Design the swivelling holder for the front roller of a cleaning robot. Heights are above the floor, radii from the upright swivel axis.

- It turns endlessly in a round well of 22.5 mm radius, open below at the robot's underside, z 8, with its roof at z 32.
- A 5 mm steel stem, knurled at its foot, stands on the axis from z 25 upwards and turns in the roof; it joins this part firmly.
- Roller: 11 mm radius, 16 mm wide, on a 3 x 26 mm steel pin. It must trail, so that it steers itself.
- The roof rests on this part with 4 N.
- Thresholds strike from ahead; the drive can push with 24 N.
- Hair and wet dust get in: the owner must be able to take the roller out by hand.
- 100,000 needed yearly.

Sliding under the roof and snapping round a pin both suit acetal, which runs dry and springs back. One moulding does all of it.

The body is an upturned cup of 21 mm radius with a 2 mm wall, which fills the well and leaves little room for hair. The roller trails by 7 mm; its rear then reaches 18 mm from the axis, inside the 22.5 mm well. The roof rests only on a small land of 3.5 mm radius, so friction acts at a shorter lever than the trail and the roller can turn the fork.

The stem is pressed 7 mm deep into a central boss. A push of 24 N at floor level bends it with 768 N mm, which peaks at about 19 MPa in the bore.

Two slotted cheeks take the pin from below. Sloped hooks under its ends hold it and let go at a pull. Three ribs ahead of the roller slope up from 2.5 to 9 mm and ride onto edges.

The model, in CadQuery:

```python
"""Caster fork."""

import math
import cadquery as cq

DRAFT, WALL = 0.6, 2
BELLY = 8
FLOOR = 14
CASTER_TRAIL = 7
CASTER_R = 11
CASTER_HALF = 8
CASTER_WELL_R = 22.5
CASTER_ROOF = 32
CASTER_PIN = (3, 26)


def lean(height):
    return height * math.tan(math.radians(DRAFT))


def disc(r, start, end, draft=DRAFT):
    """A round from start to end along Z, narrowing toward the end."""
    return cq.Workplane("XY", origin=(0, 0, start)).circle(r).extrude(end - start, taper=draft)


def rect(x0, x1, y0, y1, start, end):
    """A block from start to end along Z, narrowing toward the end."""
    return (
        cq.Workplane("XY", origin=((x0 + x1) / 2, (y0 + y1) / 2, start))
        .rect(abs(x1 - x0), abs(y1 - y0))
        .extrude(end - start, taper=DRAFT)
    )


def wedge(middle, *points):
    """A wedge 8.6 wide along Y, from its (x, z) outline."""
    return cq.Workplane("XZ", origin=(0, middle, 0)).polyline(points).close().extrude(4.3, both=True)


def snap_hook(face, middle, root, catch, back=0.0, barb=0.7, leg=1.5):
    """A leg 8 wide from root down past catch. Its barb stands out of face toward the middle of the fork."""
    tip = catch - (2.6 + back)
    hook = rect(face - barb - lean(root - catch), face + leg, middle - 4, middle + 4, root, tip)
    hook = hook.cut(wedge(middle, (face + 0.4, tip), (face - barb - 0.2, tip), (face - barb - 0.2, tip + 2.3)))
    return hook.cut(wedge(middle, (face - 0.05, catch), (face - barb - 0.05, catch), (face - barb - 0.05, catch - back)))


def pin_seats(body, y, z, pin, half, root, window):
    """Two cheeks beside a roller, slotted from below for its pin. A hook under each end of the pin lets it go at a pull."""
    d, end = pin[0], pin[1] / 2 + 0.1
    catch = z - d / 2
    cheek = rect(half + 0.4, end - 1.9, y - 4.5, y + 4.5, root, z - d)
    cheek = cheek.cut(rect(half, end - 1.6, y - d / 2 - 0.1, y + d / 2 + 0.1, z - d, z + d / 2))
    hook = snap_hook(end, y, root, catch, back=0.3)
    for part in (cheek, hook):
        body = body.union(part).union(part.mirror("YZ"))
    # the steel under each barb comes through a window in the roof
    opening = rect(end - 1.7, end - 0.05 + lean(window - catch), y - 4.5, y + 4.5, window, catch)
    return body.cut(opening).cut(opening.mirror("YZ"))


def skids(places, heel, nose, root):
    """Ribs ahead of a roller, which slope from nose down to heel, both as (y, z), and lift it over an edge."""
    side = (
        cq.Workplane("YZ", origin=(places[0] - 2, 0, 0))
        .polyline([(heel[0] - 3, heel[1]), heel, nose, (nose[0], root + 1), (heel[0] - 3, root + 1)])
        .close()
        .extrude(places[-1] - places[0] + 4)
    )
    return [rect(x - 0.9, x + 0.9, heel[0] - 2, nose[0] - 0.2, root, heel[1] - 1).intersect(side) for x in places]


STEM_D = 5
STEM_Z = CASTER_ROOF - 7
THRUST_R, THRUST_HEIGHT = 3.5, 0.5  # the land that the chassis rests on

body = disc(CASTER_WELL_R - 1.5, FLOOR, CASTER_ROOF - 3).faces(">Z").edges().fillet(2.5)
body = body.cut(disc(CASTER_WELL_R - 3.5, FLOOR, CASTER_ROOF - 5))
body = pin_seats(body, -CASTER_TRAIL, CASTER_R, CASTER_PIN, CASTER_HALF, CASTER_ROOF - 5, CASTER_ROOF - 3)
for rib in skids((-6.5, 0, 6.5), (CASTER_R - CASTER_TRAIL + 3, 2.5), (CASTER_WELL_R - 3, BELLY + 1), CASTER_ROOF - 5):
    body = body.union(rib)

result = (
    body.union(disc(4.8, CASTER_ROOF - 3, CASTER_ROOF - THRUST_HEIGHT, 0))
    .union(disc(THRUST_R, CASTER_ROOF - THRUST_HEIGHT, CASTER_ROOF, 0))
    .union(disc(5.3, CASTER_ROOF - 5, STEM_Z - WALL))
    .cut(disc(STEM_D / 2, CASTER_ROOF, STEM_Z, 0.5))
)
```
